- Floor of a 35 kg bench evaporator. In mm: x from the chamber's centre, y back from the cabinet front, z up from the bench.
- Feet, 15 high: x -73 and 327, y 60 and 360.
- Shell's inside faces: x -141.8 and 395.8, y 1.2 and 399. Fixings at z 28: sides y 70 and 360; rear x -70 and 293.
- Door frame: back face y 32.2, x -141.8 to 147.2, down to z 15.
- Divider: x 187.8 to 189, from y 1.2 back; fixings x 177, y 70 and 360.
- Chamber, held at z 29: (±52, 53), (±52, 203), (-15, 159), (11, 295).
- Power supply, threaded underneath: x 230 and 280, y 200 and 350.
- Relays: (355, 206), (355, 254), (362, 281), (362, 329).
- Control board, at z 25: x 225 and 345, y 65 and 155.
- Valve base, at z 25: (149, 207), (121, 343).
- Earth: (330, 320).
- 200 a year.

Each foot carries on average 35 x 9.81 / 4 = 86 N, and shell, chamber and power supply all bolt to this sheet. I make it from 2 mm DC01, laser cut, bent and powder coated. Beside the shell's 1.2 mm it is (2 / 1.2)³ = 4.6 times as stiff in bending.

The edges fold up 22 mm. That stiffens them and gives the shell something to screw to: the straight part of each fold runs from z 19 to 37, so fixings at z 28 sit in its middle. The folds stop short of the corners, which leaves no corners to close.

In the door bay the plate ends at y 32.7, because the frame reaches down to the plate's own level. The front fold starts at x 197; carried further left, it would run into the divider.

Holes of 5.4 mm take pressed-in M4 nuts for feet, shell and relays. Holes of 7.1 and 4.2 mm take pressed standoffs for chamber, valves and board. The supply's screws come up from below through 4.5 mm holes. The 4 mm hole takes a pressed earth stud. Powder insulates, so the stud and a circle of the top face 10 mm across around it are masked before coating.

The part in build123d (millimetres):

```python
"""Base."""

from build123d import *

CUT, KEEP = Mode.SUBTRACT, Mode.INTERSECT
UP, DOWN, FORE, AFT, PORT, STAR = (0, 0, 1), (0, 0, -1), (0, -1, 0), (0, 1, 0), (-1, 0, 0), (1, 0, 0)
T, BASE_T = 1.2, 2  # sheet; the inside radius of a bend is one thickness
LEFT, JAMB, SPLIT, RIGHT = -143, 146, 189, 397
SILL, LINTEL, TOP, REAR = 15, 385, 570, 399
DECK, LIP = SILL + BASE_T, 20
CONSOLE_X = (SPLIT + RIGHT) / 2
DOOR_T = 17
DOOR_GAP = 14
DOOR_PLAY = 2
FRAME_Y, DOOR_Z = DOOR_T + DOOR_GAP, (SILL + LINTEL - DOOR_PLAY) / 2
GASKET = (210, 344, 36)
HINGE_X = LEFT
HINGE_Y = DOOR_T + DOOR_GAP / 2
HINGE_ZS = (75, 320)
LEAF_T = 2
LEAF_HOLES = [(13, -10), (13, 10)]
CATCH_X = 133
CATCH_Z = 197
CATCH_PITCH = 51
STRIKE_PITCH = 22
CATCH_BASE = 1.8
STRIKE = (34, 9, 2.5)
LINER_X = 99
BACK_Y = 220
FLOOR = 29
ROOF = 524
DUCT_Y = 350
FAN_Z = 80
FAN_PITCH = 71.5
FAN_T = 25
VANE_T = 10
FAN_HOLES = [(x, y) for x in (-FAN_PITCH / 2, FAN_PITCH / 2) for y in (-FAN_PITCH / 2, FAN_PITCH / 2)]
TRAVEL = 200
SLIDE_Y = 38
RAIL_HOLES = [(0, 15), (0, 165)]
TRAY_END = 245
CHAIN_R = 28
CHAIN_X = -15
RETURN_X = 22
SHELF_Z = FLOOR + T + 2 * CHAIN_R
BOLT_PITCH = 104
MANIFOLD = (136, 136, 16)
MANIFOLD_Z = 465
CARRIAGE_Z = MANIFOLD_Z + MANIFOLD[2]
CARRIAGE_T = 8
LIFT_PLATE = (136, 50, 10)
STROKE = 145
BUSH_L = 45
BUSH_FLANGE = 5
LIFT_Y = BACK_Y + T + LIFT_PLATE[1] / 2
RUN = STROKE + 4
BUSH_Z = CARRIAGE_Z + CARRIAGE_T + BUSH_FLANGE / 2 - BUSH_L / 2
FOOT_Z = BUSH_Z - RUN - LIFT_PLATE[2]
HOSE_CLIP_HOLES, EYELET = [(-8, 17), (8, 17)], (11, 0, 6)  # the middle of a P-clip's loop, from its screw
HATCH, HATCH_Z, HATCH_LAP = (110, 90, 5), FOOT_Z - 55, 16
VALVE_BASE_AT = (135, 275, SILL + 10)
VALVE_BASE_HOLES = [(14, -68), (-14, 68)]
BOARD_AT = (285, 110, SILL + 10)
BOARD_HOLES = [(x, y) for x in (-60, 60) for y in (-45, 45)]
SUPPLY_AT, RELAY_AT, SAFETY_AT = (255, 275, DECK), (355, 230, DECK), (362, 305, DECK)
SUPPLY_HOLES, RELAY_HOLES = [(x, y) for x in (-25, 25) for y in (-75, 75)], [(0, -24), (0, 24)]


def seat(x, y, z, way):
    """A place on a face, with z along the way that a screw's head points."""
    return Plane((x, y, z), z_dir=way).location


def behind(places, grip):
    return [p * Location((0, 0, -grip), (180, 0, 0)) for p in places]


def over(origin, points, z=0, way=UP):
    return [seat(origin[0] + x, origin[1] + y, origin[2] + z, way) for x, y in points]


CATCH_AT = Plane((CATCH_X, DOOR_T, CATCH_Z), x_dir=UP, z_dir=AFT).location
STRIKE_AT = Plane((CATCH_X, FRAME_Y, CATCH_Z), x_dir=UP, z_dir=FORE).location
HINGES = [Pos(HINGE_X, HINGE_Y, z) for z in HINGE_ZS]
SLIDES = [Pos(x, SLIDE_Y, FLOOR + T) for x in (-BOLT_PITCH / 2, BOLT_PITCH / 2)]
CHAIN_ENDS = [Pos(CHAIN_X, TRAY_END + 14, SHELF_Z), Pos(CHAIN_X, TRAY_END + 14 - TRAVEL / 2, FLOOR + T)]
P_CLIPS = [Location((x, LIFT_Y + y, CARRIAGE_Z + CARRIAGE_T), (0, 0, 180 * (x < 0))) for x, y in HOSE_CLIP_HOLES] + [Pos(RETURN_X - EYELET[0], 295, FLOOR + T)]
MAINS_AT = Location((345, REAR + T, 90), (-90, 0, 0))
EARTHS = {"Base": seat(330, 320, SILL, UP), "Divider": seat(SPLIT - T, 355, 120, STAR), "Console rib": seat(SPLIT, 17, 70, STAR),
          "Rear panel": seat(300, REAR + T, 60, FORE)}
FEET = [seat(x, y, SILL, DOWN) for x in (LEFT + 70, RIGHT - 70) for y in (60, 360)]
LEFT_SCREWS, RIGHT_SCREWS = ([seat(x, y, SILL + 13, way) for y in (70, 360)] for x, way in ((LEFT, PORT), (RIGHT, STAR)))
DIVIDER_SCREWS = [seat(SPLIT - 12, y, SILL, DOWN) for y in (70, 360)]
RIB_SCREWS = [seat(SPLIT + T, y, z, STAR) for y, z in ((17, 100), (17, 340), (280, TOP - 16))]
REAR_SEATS = {name: [seat(x, REAR + T, z, AFT) for x in xs for z in zs] for name, xs, zs in (
    ("Hood side", [LEFT + 12], (70, 300, 530)), ("Divider", [SPLIT - 12], (70, 300, 530)), ("Console side", [RIGHT - 12], (70, 300, 530)),
    ("Hood skin", [0], [TOP - 12]), ("Console skin", [CONSOLE_X], [TOP - 12]), ("Base", (-70, CONSOLE_X), [SILL + 13]))}
ROOF_SEATS = [[seat(s * (LINER_X + T), y, ROOF + 10, (s, 0, 0)) for y in (60, 195)] for s in (-1, 1)]
ROOF_SCREWS = sum(ROOF_SEATS, [])
FAN_SCREWS = [seat(x, DUCT_Y + T + VANE_T + FAN_T + BASE_T, FAN_Z + z, AFT) for x, z in FAN_HOLES]
RAIL_SCREWS = [p * Pos(x, y, T) for p in SLIDES for x, y in RAIL_HOLES]
FRAME_HINGE_SCREWS = [p * seat(x, DOOR_GAP / 2 - LEAF_T, z, FORE) for p in HINGES for x, z in LEAF_HOLES]
DOOR_HINGE_SCREWS = [p * seat(x, LEAF_T - DOOR_GAP / 2, z, AFT) for p in HINGES for x, z in LEAF_HOLES]
STRIKE_SCREWS = [STRIKE_AT * Pos(s * STRIKE_PITCH / 2, 0, STRIKE[2]) for s in (-1, 1)]
CATCH_SCREWS = [CATCH_AT * Pos(s * CATCH_PITCH / 2, 0, CATCH_BASE) for s in (-1, 1)]
MIRROR_SCREWS = [seat(s * GASKET[0] / 2, DOOR_T + T, DOOR_Z + z, AFT) for s in (-1, 1) for z in (-110, 0, 110)]
MAINS_SCREWS = [MAINS_AT * Pos(x, 0, 3) for x in (-20, 20)]
SUPPLY_SCREWS = over(SUPPLY_AT, SUPPLY_HOLES, -BASE_T, DOWN)
RELAY_SCREWS = over(RELAY_AT, RELAY_HOLES, 4) + over(SAFETY_AT, RELAY_HOLES, 4)
HATCH_SCREWS = [seat(s * (HATCH[0] + HATCH_LAP) / 2, REAR + 2 * T, HATCH_Z, AFT) for s in (-1, 1)]
M4_NUTS = {name: behind(places, T + (BASE_T if name == "Base" else T)) for name, places in REAR_SEATS.items()}
M4_NUTS["Base"] += behind(FEET, BASE_T) + behind(LEFT_SCREWS + RIGHT_SCREWS, T + BASE_T) + behind(RELAY_SCREWS, 4 + BASE_T)
M4_NUTS["Divider"] += behind(DIVIDER_SCREWS, BASE_T + T) + behind(RIB_SCREWS, 2 * T)
M4_NUTS["Liner roof"] = behind(ROOF_SCREWS, 2 * T)
M4_NUTS["Liner floor"] = behind(FAN_SCREWS, BASE_T + FAN_T + VANE_T + T)
M3_NUTS = {"Door frame": behind(FRAME_HINGE_SCREWS, LEAF_T + T) + behind(STRIKE_SCREWS, STRIKE[2] + T),
           "Door panel": behind(DOOR_HINGE_SCREWS, LEAF_T + T) + behind(CATCH_SCREWS, CATCH_BASE + T) + behind(MIRROR_SCREWS, 2 * T),
           "Rear panel": behind(MAINS_SCREWS, 3 + T) + behind(HATCH_SCREWS, 2 * T), "Tray end": behind(CHAIN_ENDS[:1], BASE_T)}
LINER_POSTS, CHAIN_POSTS = ([Pos(p.position.X, p.position.Y, SILL) for p in places] for places in (RAIL_SCREWS, [CHAIN_ENDS[1], P_CLIPS[2]]))
VALVE_POSTS, BOARD_POSTS = over(VALVE_BASE_AT, VALVE_BASE_HOLES, -10), over(BOARD_AT, BOARD_HOLES, -10)


def holes(places, d, reach=5):
    with Locations(*places):
        Cylinder(d / 2, 2 * reach, mode=CUT)


def nut_holes(name):
    for table, d in ((M4_NUTS, 5.4), (M3_NUTS, 4.2)):
        if name in table:
            holes(table[name], d)
    if name in EARTHS:
        holes([EARTHS[name]], 4)


def slab(xs, ys, zs, mode=Mode.ADD):
    with Locations((xs[0], ys[0], zs[0])):
        Box(xs[1] - xs[0], ys[1] - ys[0], zs[1] - zs[0], align=Align.MIN, mode=mode)


def flange(start, end, inward, up, height=LIP, t=T, ears=0):
    """A square bend and its leg; start and end lie on the outside corner, and the leg runs past them by its ears."""
    run = Vector(end) - Vector(start)
    plane = Plane(start, x_dir=inward, z_dir=Vector(inward).cross(Vector(up)))
    with BuildSketch(plane) as bend:
        with Locations((2 * t, 2 * t)):
            Circle(2 * t)
            Circle(t, mode=CUT)
        Rectangle(2 * t, 2 * t, align=Align.MIN, mode=KEEP)
    extrude(bend.sketch, run.length, dir=run)
    with BuildSketch(Plane(Vector(start) - run.normalized() * ears, x_dir=inward, z_dir=plane.z_dir)) as leg:
        with Locations((0, 2 * t)):
            Rectangle(t, height - 2 * t, align=Align.MIN)
    extrude(leg.sketch, run.length + 2 * ears, dir=run)


x0, x1, y0, bend = LEFT + T, RIGHT - T, FRAME_Y + T + 0.5, 2 * BASE_T
with BuildPart() as base:
    slab((x0 + bend, x1 - bend), (y0, REAR - bend), (SILL, DECK))
    slab((JAMB + 2 * T, x1 - bend), (T + bend, y0), (SILL, DECK))
    flange((x0, 40, SILL), (x0, REAR - 10, SILL), STAR, UP, 22, BASE_T)
    flange((x1, 12, SILL), (x1, REAR - 10, SILL), PORT, UP, 22, BASE_T)
    flange((SPLIT + 8, T, SILL), (RIGHT - 10, T, SILL), AFT, UP, 22, BASE_T)
    for a, b in ((LEFT + 25, SPLIT - 25), (SPLIT + 8, RIGHT - 25)):
        flange((a, REAR, SILL), (b, REAR, SILL), FORE, UP, 22, BASE_T)
    nut_holes("Base")
    holes(DIVIDER_SCREWS + SUPPLY_SCREWS, 4.5)
    holes(LINER_POSTS + VALVE_POSTS, 7.1)
    holes(BOARD_POSTS + CHAIN_POSTS, 4.2)

result = base.part
```
